Two flat panes of a face shield, each 12 mm thick, meet at a mitred corner with 135 degrees between them, and this part ties their top edges together. The datum is the corner, at mid-thickness. One pane's top edge is long and has two M4 threads, 11 mm deep, 9 and 24 mm from the corner. The other's top edge is level for only 21 mm before it falls away at 45 degrees, and it has no thread. Both panes are screwed down at their lower edges, so only knocks and wiping load the joint. The panes are lead acrylic, which scratches and cracks under hard clamping. The part sits beside the wearer's head, on the left: from the corner, the long pane runs forward and the other runs back. We fit one to each shield, 150 a year.

The clip is a V-shaped cap that sits over both edges. I print it in PA12: it is softer than metal against the acrylic, it stands disinfectant, and 150 a year would not pay for a mould.

The leg on the long pane is 32 mm and holds one M4 screw, in the thread farther from the corner; the nearer one stays empty. The other leg stops at 18 mm, before the edge starts to fall. It has no screw; the skirts on both sides hold that pane.

The slot is 14.4 mm wide, so it locates panes of 13.6 mm with 0.4 mm a side and does not squeeze them. Cast acrylic sheet sold as 12 mm may be up to 1.6 mm thicker, and a slot of 12.8 mm, made for panes of just 12 mm, would then be 0.8 mm too narrow to go on. Panes of 12 mm would have 1.2 mm a side in the wide slot and could rattle. So before clips are printed, their panes are measured, and if all are thinner than 13.6 mm, `PANE_T` is set to the thickest: 12 mm gives a slot of 12.8 mm. Skirts 3.6 mm thick reach 14 mm down. The top is 7 mm thick: the screw head sinks 4 mm into it and still clamps on 3 mm. Upright outer corners are rounded to 3 mm, as a head is near.

The model, in CadQuery:

```python
"""Left clip."""

from math import cos, pi, radians, sin
import cadquery as cq

Y = cq.Vector(0, 1, 0)
CLEAR = {3: 3.4, 4: 4.5, 5: 5.5, 6: 6.6, 8: 9, 10: 11}


def polar(radius, angle, z=0):
    return cq.Vector(radius * cos(radians(angle)), radius * sin(radians(angle)), z)


PANE_T = 13.6  # the thickest that 12 mm sheet may come; for thinner panes, set the thickest measured
EAR_TOP = 18
CLIP_L, CLIP_WALL, CLIP_TOP, CLIP_SKIRT, CLIP_SINK, CLIP_SCREWS = 32, 4, 7, 14, 4, (9, 24)
CLIP_HOLES = 2 * [[polar(s, angle) for s in CLIP_SCREWS for angle in (22.5, 157.5)]] + [[polar(CLIP_SCREWS[1], angle)] for angle in (157.5, 22.5)]


def chevron(width, legs, over=0):
    corners = [polar(length + over, 90 - side * 67.5) + polar(edge * width / 2, 90 + side * 22.5) for side, length in zip((1, -1), legs) for edge in (-side, side)]
    mitre = Y * (width / 2 / cos(pi / 8))
    return [(p.x, p.y) for p in (mitre * -1, *corners[:2], mitre, *corners[2:])]


screws = CLIP_HOLES[2]
legs = (EAR_TOP, CLIP_L)

body = (
    cq.Workplane("XY", origin=(0, 0, -CLIP_SKIRT))
    .polyline(chevron(PANE_T + 2 * CLIP_WALL, legs))
    .close()
    .extrude(CLIP_SKIRT + CLIP_TOP)
    .edges("|Z")
    .fillet(3)
)
slot = cq.Workplane("XY").polyline(chevron(PANE_T + 0.8, legs, 1)).close().extrude(-CLIP_SKIRT)

result = (
    body.cut(slot)
    .faces(">Z")
    .workplane(origin=(0, 0, CLIP_TOP))
    .pushPoints([(p.x, p.y) for p in screws])
    .cboreHole(CLEAR[4], 7.6, CLIP_SINK, CLIP_TOP)
)
```
